A home robot must notice a stair edge before its wheels reach it, and this part aims the sensor that looks for it. The sensor is an M12 × 1 barrel, 26 mm long, with a 16 mm head in front and a 17 mm nut behind; its head seats 169 mm from the robot's axis and 87 mm above the floor, and looks outward and 40° down. Below lies a 2.5 mm steel plate with its top at 74.5 mm, which has 3.2 mm holes 161 mm out and 16 mm to each side for tapping screws from underneath. The load is only the 12 g sensor and its cable, indoors, and 1,000 holders are needed a year.

The angle is what matters here: from 87 mm up, 40° puts the beam on the floor 104 mm beyond the sensor. I build the angle into the part, so nobody has to set it.

A 3 mm plate, square to the beam, has a 12.5 mm hole that the sensor's head and nut clamp. It is 22 mm wide, which leaves 4.75 mm round the hole and a full seat for the nut. The plate runs down into a flat foot 4 mm thick, 14 × 39 mm. At each end of the foot a 7 mm boss stands 9 mm high, so that a 2.9 mm tapping screw bites about 7 mm after passing the steel.

Printing in nylon powder suits the slanted plate on a flat foot. It needs no mould and no supports, and PA12 holds tapping screws well.

The model, in CadQuery:

```python
"""Cliff holder. Aims a cliff sensor out and down. It lies along +x from the robot's axis."""

import math

import cadquery as cq

PILOT = {2.2: 1.7, 2.9: 2.3, 3.5: 2.8}  # pilot holes of tapping screws
PLATE = 2.5
SEAM = 0.25  # gap round the sensor's barrel
CHASSIS_Z = 72
CHASSIS_TOP = CHASSIS_Z + PLATE
CLIFF_R = 169
CLIFF_Z = 87
CLIFF_DIP = 40
CLIFF_D = 12
CLIFF = cq.Plane(
    origin=(CLIFF_R, 0, CLIFF_Z),
    xDir=(0, 1, 0),
    normal=(math.cos(math.radians(CLIFF_DIP)), 0, -math.sin(math.radians(CLIFF_DIP))),
)
HOLDER_T, HOLDER_W, HOLDER_SCREWS = 3, 22, [(161, 16), (161, -16)]

(r, side), foot = HOLDER_SCREWS[0], 4
chassis = cq.Workplane("XY", origin=(0, 0, CHASSIS_TOP))

base = chassis.center(r - 1, 0).rect(14, 2 * side + 7).extrude(foot).edges("|Z").fillet(3)
plate = (
    cq.Workplane(CLIFF)
    .moveTo(-HOLDER_W / 2, 0)
    .threePointArc((0, HOLDER_W / 2), (HOLDER_W / 2, 0))
    .lineTo(HOLDER_W / 2, -(HOLDER_W / 2 + 4))
    .lineTo(-HOLDER_W / 2, -(HOLDER_W / 2 + 4))
    .close()
    .moveTo(0, 0)
    .circle(CLIFF_D / 2 + SEAM)
    .extrude(-HOLDER_T)
)
bosses = chassis.pushPoints(HOLDER_SCREWS).circle(3.5).extrude(9)
pilots = chassis.pushPoints(HOLDER_SCREWS).circle(PILOT[2.9] / 2).extrude(10)

result = base.union(plate).union(bosses).cut(pilots)
```
